This is the first gear stage of a small battery toy, on the motor's own shaft. It drives a nylon wheel with 14 straight teeth, module 0.5 and 20 degrees pressure angle, in a greased box. The toy's legs should stay put when the power is off.

Datum is the motor's front face, along its shaft. The bearing nose ends at 1.7 mm. The shaft is 2 mm across and ends at 10 mm; from 4 mm on it has a knurl, 2.18 mm over its crests. The wheel's axis crosses at 9.2 mm, 6 mm to the side of the shaft's axis. Another gear's teeth begin at 13.2 mm, and the thrust can draw the rotor toward them.

The motor idles at up to 11,000 rpm and gives 0.45 mN m rated, 2 mN m stalled. The nylon will swell with damp. 100,000 a year.

The wheel's 7 mm pitch diameter and the 6 mm centre distance leave a pitch diameter of 5 mm for the worm. One start gives 14 to 1 and a lead angle of 5.7 degrees. With friction of 0.1 that is just under the friction angle, so the wheel can't quite drive it back.

I mould it in acetal, which runs well on nylon. A two-part mould would leave undercuts on the flanks, so four jaws each form a quarter of the thread. Their seams lie in flutes 0.04 mm deep, where flash can't touch the wheel.

The groove is 0.08 mm wider than half the pitch, to keep some backlash when the wheel swells. The worm is 9 mm long, from 2.7 to 11.7 mm, clear of the nose by 1 mm and of the next gear by 1.5. Its 1.98 mm bore is pressed over the knurl, with 0.9 mm of wall left under the thread.

The part in FreeCAD (millimetres):

```python
"""Worm. Right-handed, one start; its groove crosses +X over the wheel's middle. Four jaws mould it, with their seams sunk below the flanks.

z = 0 is its end toward the motor, 2.7 mm from the motor's front face; WORM_X and WHEEL_X count from a point 30.2 mm ahead of that face."""

import math
import FreeCAD as App
import Part
from FreeCAD import Vector

LEAD = 0.3  # lead-in chamfer
PRESSURE_ANGLE = 20
MOTOR_SHAFT_D = 2
MODULE = 0.5
WORM_D = 5
WORM_L = 9  # it ends clear of the next gear's teeth, however far its thrust draws the rotor out
WORM_X = -27.5
WORM_GRIP = 0.02
WORM_THINNING = 0.16  # in modules, so that backlash is left once the nylon has swollen
WORM_SEAM = (0.6, 0.04)  # width and depth of the flutes in which the mould's four seams lie
WHEEL_X = -21


def outward(solid):
    """The solid, with its faces pointing outward."""
    if solid.Volume < 0:
        solid.reverse()
    return solid


def turned(*outline):
    """A solid of revolution about Z through (radius, z) points."""
    points = [(0, outline[0][1]), *outline, (0, outline[-1][1])]
    points = [Vector(r, 0, z) for r, z in points]
    face = Part.Face(Part.makePolygon(points + points[:1]))
    return outward(face.revolve(Vector(0, 0, 0), Vector(0, 0, 1), 360))


def bore(d, mouth, floor, slope=0, through=False, lead=LEAD):
    """A hole along Z, d across at its floor, with a lead-in at each mouth."""
    step, r = math.copysign(lead, floor - mouth), d / 2 + abs(floor - mouth) * slope
    end = [(d / 2, floor - step), (d / 2 + lead, floor)] if through else [(d / 2, floor)]
    return turned((r + lead, mouth), (r, mouth + step), *end)


lead, root, top = math.pi * MODULE, WORM_D / 2 - 1.2 * MODULE, WORM_D / 2 + 1.2 * MODULE
half = [lead / 4 + WORM_THINNING * MODULE / 2 + (r - WORM_D / 2) * math.tan(math.radians(PRESSURE_ANGLE)) for r in (root, top)]
turns = math.ceil(WORM_L / lead) + 3

path = Part.makeLongHelix(lead, turns * lead, WORM_D / 2, 0)
points = [Vector(root, 0, -half[0]), Vector(top, 0, -half[1]), Vector(top, 0, half[1]), Vector(root, 0, half[0])]
profile = Part.makePolygon(points + points[:1])
groove = outward(Part.Wire(path).makePipeShell([profile], True, True))

width, depth = WORM_SEAM
sections = []
for r, h in zip((root, top), half):
    rise = width * lead / (2 * math.pi * r)
    x = r + math.copysign(depth, r - WORM_D / 2)
    flank = [(-width, h - depth - rise), (0, h + depth), (width, h - depth + rise)]
    points = [Vector(x, -y, -z) for y, z in reversed(flank)] + [Vector(x, y, z) for y, z in reversed(flank)]
    sections.append(Part.makePolygon(points + points[:1]))
flute = outward(Part.makeLoft(sections, True, True))

first = (WHEEL_X - WORM_X) % lead - 2 * lead
worm = Part.makeCylinder(WORM_D / 2 + MODULE, WORM_L).rotated(Vector(0, 0, 0), Vector(0, 0, 1), 20)
worm = worm.cut(groove.translated(Vector(0, 0, first)))
for k in range(turns):
    worm = worm.cut([
        flute.rotated(Vector(0, 0, 0), Vector(0, 0, 1), angle).translated(Vector(0, 0, first + k * lead + lead * angle / 360))
        for angle in range(45, 360, 90)
    ])
worm = worm.cut(bore(MOTOR_SHAFT_D - WORM_GRIP, 0, WORM_L))

result = worm
Part.show(result)
```
